We need the heater that carries a small evaporation crucible in vacuum, 2,000 a year.

Take the centre of the crucible's foot as datum, mouth up. Its insulating outer cone grows from 3.4 mm diameter at the foot, before an R1 rounding there, to 19 mm at 16 mm height. Above that is a 2 mm band that must stay free for gripping. Crucible and charge weigh up to 21 g, and the crucible must lift straight out.

Two screw clamps on one horizontal line hold the heater. They measure 100 mm over their outer faces, and each grips the last 12 mm of a lead 1 to 2 mm thick. The crucible's rim may stand up to 5 mm above that line. There is 25 mm of room below it and 25 mm in total across it. The heater should hang level before the clamps close.

The supply gives 12 V and 100 A at most. We need about 550 W with the heater no hotter than 1,800 °C.

At 1,800 °C in vacuum the choice is tungsten, which hardly evaporates there. One length of stock strand, three 0.8 mm wires twisted to 1.7 mm, makes the coil and both leads without a joint. Hot, it has about 0.15 Ω, so 9 V gives 550 W.

The strand winds down a cone of 26 degrees half angle, matching the crucible, in 7.25 turns. A pitch of 2.2 mm leaves 0.75 mm between turns, so they do not short. From the tip the strand ducks under the last turn and climbs outside the cone, 1.5 mm clear of it except near the foot, to bring the second lead into line with the first. Both leads run at mouth height, above the centre of mass and 0.5 mm beside the axis, so that the heater hangs level. The top of the wire stays just below the crucible's band.

The last turn, at about R2.4, stretches each wire some 17%. The strand is therefore coiled and bent hot, then stress relieved and cleaned.

The model, in build123d:

```python
"""Basket, mouth up along Z, leads along Y. At z = 0, 0.9 mm below the seated crucible's foot, the cone of the strand's centre line has the radius TIP_R; the last turn dips APEX_DIP below that."""

from math import cos, radians, tan
from build123d import *

WIRE_D = 0.8
WIRES = 3
LAY = 9
LAY_R = 0.45  # from the strand's middle to each wire's
SECTIONS_PER_LAY = 15
STRAND_R = LAY_R + WIRE_D / 2
TAPER = 26  # half angle of basket and crucible alike
TURNS = 7.25
PITCH = 2.2
TIP_R = 2.2
SPAN = 100  # the leads are in line, so that the clamps do not strain the brittle wire
LEAD_X = -0.5  # over the centre of mass, so that the basket hangs level in open clamps
BEND_R = 3
ENTRY = 20  # degrees of the top turn that the lead's bend takes up
RISER_GAP = 1.5  # keeps the riser from shorting the turns
APEX_DIP = 0.5  # the strand ducks under the last turn on its way to the riser
SLOPE = tan(radians(TAPER))
SLANT = 1 / cos(radians(TAPER))
LEAD_Z = TURNS * PITCH
MOUTH_R = TIP_R + LEAD_Z * SLOPE
KNEE_Y = MOUTH_R + (2 * STRAND_R + RISER_GAP) * SLANT


def coil_point(angle):
    """The strand's middle, so many degrees down the right-handed cone from the mouth."""
    z = LEAD_Z - PITCH * angle / 360
    return Vector(0, -TIP_R - z * SLOPE, z).rotate(Axis.Z, -angle)


def strand_line():
    """Mouth lead, coil in thirds of a turn, riser and apex lead: straights and arcs that meet on their tangents."""
    start = coil_point(ENTRY)
    way = coil_point(ENTRY + 1) - coil_point(ENTRY - 1)
    elbow = (LEAD_X, start.Y + (LEAD_X - start.X) * way.Y / way.X, LEAD_Z)
    apex = coil_point(360 * TURNS) - (0, 0, APEX_DIP)
    knee = (LEAD_X, KNEE_Y, LEAD_Z)
    with BuildLine() as strand:
        run = FilletPolyline((LEAD_X, -SPAN / 2, LEAD_Z), elbow, start, radius=BEND_R)
        for end in [*map(coil_point, range(90, round(360 * TURNS), 120)), apex]:
            run = TangentArc(run @ 1, end, tangent=run % 1)
        foot = Plane(knee, z_dir=(0, 1, -SLOPE)).intersect(Axis(apex, run % 1))
        FilletPolyline(apex, foot, knee, (LEAD_X, SPAN / 2, LEAD_Z), radius=BEND_R)
    return strand.wire()


def lay_planes():
    """Planes across the strand, which turn once about it in each lay."""
    strand = strand_line()
    steps = SECTIONS_PER_LAY * round(strand.length / LAY)
    across = Vector(0, 0, 1)
    for at in (k / steps for k in range(steps + 1)):
        way = strand % at
        across = (across - way * across.dot(way)).rotate(Axis((0, 0, 0), way), 360 / SECTIONS_PER_LAY).normalized()
        yield Plane(strand @ at, x_dir=across, z_dir=way)


with BuildSketch() as wires:
    with PolarLocations(LAY_R, WIRES):
        Circle(WIRE_D / 2)
    Circle(LAY_R)  # the chinks where the wires touch are drawn full
with BuildPart() as basket:
    loft([plane * wires.face() for plane in lay_planes()])

result = basket.part
```
